Behind this part sit the motor, gearbox and grease nipple of a turntable for wet stone carving. It closes their housing and carries the turntable's electrical socket.

- The opening is 380 x 645 mm in a flat steel wall; positions are from its middle.
- Threads in the wall: M6 at x ±207 with y ±67.5, ±202.5 and ±337.5; and at x ±69 with y ±337.5.
- A 2 mm rubber frame lies between wall and cover and is to be squeezed to 1.6 mm.
- Socket: M50 x 1.5 neck with a lock nut 60 mm across flats, at x -150, y -232.5.
- Room between the foot plate below and the deck above: 705 mm.
- A fixed round skirt hangs 48 mm below the deck in front of the cover, 53 mm from the wall at x ±225 and 118 mm at the middle.
- One person removes it for service.
- Yearly need: 60.

A flat plate is enough, because the wall is flat and the screws are closely spaced. I use 3 mm S235, laser-cut and powder-coated against the slurry. At 60 a year a laser needs no tooling, and all the holes come with the outline.

The plate is 450 x 695 mm, which overlaps the opening by 35 mm at the sides and 25 mm at top and bottom. It leaves 5 mm to the foot plate and to the deck. Its top 43 mm lies behind the skirt, so it doesn't come straight off but is tipped out, foot first: at 20 degrees it stands 654 mm high, and the skirt leaves 705 - 48 = 657 mm over the foot plate. The corners are rounded to 10 mm.

Sixteen 6.6 mm holes match the threads. No two neighbours are more than 138 mm apart, which keeps the plate pressed on the rubber between them. The socket's hole is 50.5 mm, half a millimetre over its thread. The plate weighs 4.5 x 6.95 x 0.03 dm x 7.85 = 7.4 kg, light enough for one person.

The cover has an earth of its own. Its socket feeds a 400 V motor, and powder coat and rubber part the steel from the housing, so without an earth a chafed lead could make the cover live. An M6 stud, 16 mm long, is therefore welded to its inner face at x -150, y -150, which is 82.5 mm above the socket's middle and clear of its lock nut. The stud and the steel round its root are masked from the powder and stay bare. A green-yellow lead, as thick as the motor's own earth core, runs from there to the housing, with a toothed washer under the nut; it is long enough to stay on until the cover is tipped out. For its other end I ask the housing's designer for a like bare M6 stud on the inside of the wall, at x -215, y -150.

The model, in CadQuery:

```python
"""Service cover. x = 0 is the opening's middle; y = 0 is the top of the foot plate, 352.5 below that middle; z points outward from the rubber."""

import cadquery as cq

CLEARANCE = {6: 6.6}
SLAB_HIGH = 120
TABLE_TOP = 1005
PLATE = 30
TABLE_THICK = 45
RING_HIGH = 80
DECK_TOP = TABLE_TOP - TABLE_THICK - RING_HIGH
DECK_THICK = 25
HOUSING_HIGH = DECK_TOP - DECK_THICK - SLAB_HIGH - PLATE
DOOR_WIDE, DOOR_THICK, DOOR_GAP, DOOR_SOCKET, DOOR_SOCKET_D = 450, 3, 5, (-150, 120), 50
DOOR_CORNER = 10
DOOR_BAR = 30  # sill and lintel, so that the gasket bears all round
_low, _high = DOOR_BAR / 2, HOUSING_HIGH - DOOR_BAR / 2
DOOR_SIDES, DOOR_ENDS = [(x, _low + (_high - _low) * k / 5) for x in (-207, 207) for k in range(6)], [(x, y) for y in (_low, _high) for x in (-69, 69)]
SOCKET_ROOM = 0.5
DOOR_STUD, DOOR_STUD_SIZE = (-150, 202.5), (6, 16)  # the earth stud, welded to the inner face and kept bare: its place; its thread and length


def make_service_cover():
    """With its earth stud, which is drawn 1 into the plate, as its weld."""
    d, long = DOOR_STUD_SIZE
    cover = (
        cq.Workplane("XY")
        .center(0, HOUSING_HIGH / 2)
        .rect(DOOR_WIDE, HOUSING_HIGH - 2 * DOOR_GAP)
        .extrude(DOOR_THICK)
        .edges("|Z")
        .fillet(DOOR_CORNER)
        .faces(">Z")
        .workplane(origin=(0, 0, 0))
        .pushPoints([DOOR_SOCKET])
        .hole(DOOR_SOCKET_D + SOCKET_ROOM)
        .faces(">Z")
        .workplane(origin=(0, 0, 0))
        .pushPoints(DOOR_SIDES + DOOR_ENDS)
        .hole(CLEARANCE[6])
    )
    stud = cq.Workplane("XY", origin=(*DOOR_STUD, -long)).circle(d / 2).extrude(long + 1)
    return cover.union(stud)


result = make_service_cover()
```
